- One of the two side bars of a robot leg's upper link, which joins hip and knee. Six a year.
- Datum: hip centre, x toward the knee, y up, bar's inner face at zero.
- Hip, (0, 0): a bronze bush, 8 mm outside, is pressed in. Its 1.2 mm flange lies on the outer face and must clear a fixed face 4.3 mm from the datum face.
- Knee, (130, 0): a 5 mm steel pin, pressed in.
- The opposite bar lies 14 mm inward, joined by an M3 countersunk screw at (94, 0).
- A spring blade is held on the inner face by two M2 × 3 screws at (74.4, 1.8) and (81.3, 0.5).
- A parallel link of equal width must pass with centre lines 20 mm apart.
- Load: 470 N of compression, shared by the two bars.

This is a flat strut, so I cut it from sheet by laser and ream the two pivot holes with its partner bar clamped to it. That keeps the hip and knee axes parallel.

The flange's limit sets the thickness: 3 mm plus 1.2 mm leaves 0.1 mm of play. A width of 17 mm leaves 3 mm between the links at that distance and 4.5 mm of metal on each side of the bush. There, 235 N gives 235 / (9 × 3) = 9 MPa. Buckling sideways needs about 1,590 N for a 130 mm bar pinned at both ends, nearly seven times the load.

Strength would allow a softer alloy. I choose 7075-T6 for its grip on the pressed pin and for the M2 threads, which have only 3 mm of depth. The ends are round about the pivots. The M3 hole is countersunk on the outer face.

CAD program (CadQuery, mm):

```python
"""Upper bar."""

import cadquery as cq

LINK = 130
EDGE = 0.3
CLEAR = {2: 2.4, 3: 3.4, 4: 4.5}
SINK = 2.24  # countersink over thread diameter, ISO 10642
BUSH_D = 8
BAR_W = 17
BAR_T = 3
LINK_GAP = 14
PIN_D = 5
LINK_SPACER_AT = 94
STRIKER_AT = (84, -4.5)
STRIKER_ANGLE = 10
STRIKER_HOLES = [(-10.5, -4.5), (-3.5, -4.5)]

STRIKER_PLACE = (
    cq.Location((*STRIKER_AT, LINK_GAP / 2))
    * cq.Location((0, 0, 0), (0, 0, 1), -STRIKER_ANGLE)
    * cq.Location((0, 0, 0), (1, 0, 0), 180)
)
STRIKER_SCREWS = [
    (STRIKER_PLACE * cq.Location((x, y, 0))).toTuple()[0][:2] for x, y in STRIKER_HOLES
]
UPPER_EYES = [(0, BUSH_D), (LINK, PIN_D)]


bar = (
    cq.Workplane("XY")
    .center(LINK / 2, 0)
    .slot2D(LINK + BAR_W, BAR_W)
    .extrude(BAR_T)
)

for x, d in UPPER_EYES:
    bar = bar.faces(">Z").workplane(origin=(x, 0, 0)).hole(d)

# Chamfers the mouths of the eyes, the only full circles so far
bar = bar.edges("%CIRCLE").filter(lambda e: e.IsClosed()).chamfer(EDGE)

result = (
    bar.faces(">Z")
    .workplane(origin=(0, 0, 0))
    .pushPoints([(LINK_SPACER_AT, 0)])
    .cskHole(CLEAR[3], SINK * 3, 90)
    .faces(">Z")
    .workplane(origin=(0, 0, 0))
    .pushPoints(STRIKER_SCREWS)
    .hole(2)
)
```
